Six times in each toy owl, two faces have to be joined at a right angle by the same small piece, 60,000 a year. Measured from its outer corner, four of them take two M3 screws at 7 and 19 mm along a wing plate, and hold an M3 hinge screw 19 mm up the other leg. The hinge pulls on that screw with up to 25 N, 5.4 mm to the side of the leg's middle plane. The other two carry the owl's face plate on M3 screws 7 and 19 mm up, and take one screw 19 mm along the head plate. Neighbouring hardware leaves a width of 12 mm, and children handle the bare piece.

Both uses fit one shape if the two legs are alike, each with 3.3 mm holes at 7 and 19 mm from the outer corner. Then there is no wrong way to fit it.

The hinge decides the material. Its offset pull bends the leg with 25 × 5.4 = 135 N mm. The weakest section lies at the free hole, where 5.7 mm of width and 1.2 mm of thickness are left: about 99 MPa. Soft DC01 steel takes that without a lasting bend, while ABS of this thickness would fail.

At 60,000 a year it is stamped from strip 9 mm wide. The bend has a 1 mm inside radius, and ends 2 mm before a screw head on the first hole. Each leg runs 4.5 mm past its last hole, and the free corners are rounded to 3 mm. Tumbling takes off the burr for children's hands, and nickel plating keeps off rust.

The part in build123d (millimetres):

```python
"""Long angle."""

from build123d import *

PITCH = 12
HOLE = 3.3  # clears M3
STEEL = 1.2
BEND_R = 1
ANGLE_WIDTH = 9
ANGLE_CORNER = 3
FIRST_HOLE = 7  # from the outside of the other leg
TWO_HOLES = (FIRST_HOLE, FIRST_HOLE + PITCH)
COLLAR = 1.2  # drawn round each tapped hole
M3 = 3


def level(z):
    return Plane.XY.offset(z)


def circles(points, d, z=0):
    with BuildSketch(level(z)) as sketch:
        with Locations(*points):
            Circle(d / 2)
    return sketch.sketch


leg_holes = TWO_HOLES
corner = ANGLE_CORNER
end = ANGLE_WIDTH / 2
tapped = False

flange, leg = TWO_HOLES[-1] + end, leg_holes[-1] + end
with BuildPart() as part:
    with BuildSketch(Plane.XZ) as side:
        Polygon((0, 0), (flange, 0), (flange, STEEL), (STEEL, STEEL), (STEEL, leg), (0, leg), align=None)
        fillet(side.vertices().sort_by_distance((STEEL, STEEL, 0))[0], BEND_R)
        fillet(side.vertices().sort_by_distance((-STEEL, -STEEL, 0))[0], BEND_R + STEEL)
    extrude(amount=ANGLE_WIDTH / 2, both=True)
    fillet(part.edges().filter_by(Axis.Z).group_by(Axis.X)[-1] + part.edges().filter_by(Axis.X).group_by(Axis.Z)[-1], corner)
    extrude(circles([(x, 0) for x in TWO_HOLES], HOLE), STEEL, mode=Mode.SUBTRACT)
    if tapped:
        extrude(Plane.YZ * circles([(0, z) for z in leg_holes], M3 + STEEL), STEEL + COLLAR)
    extrude(Plane.YZ * circles([(0, z) for z in leg_holes], M3 if tapped else HOLE), STEEL + COLLAR, mode=Mode.SUBTRACT)

result = part.part
```
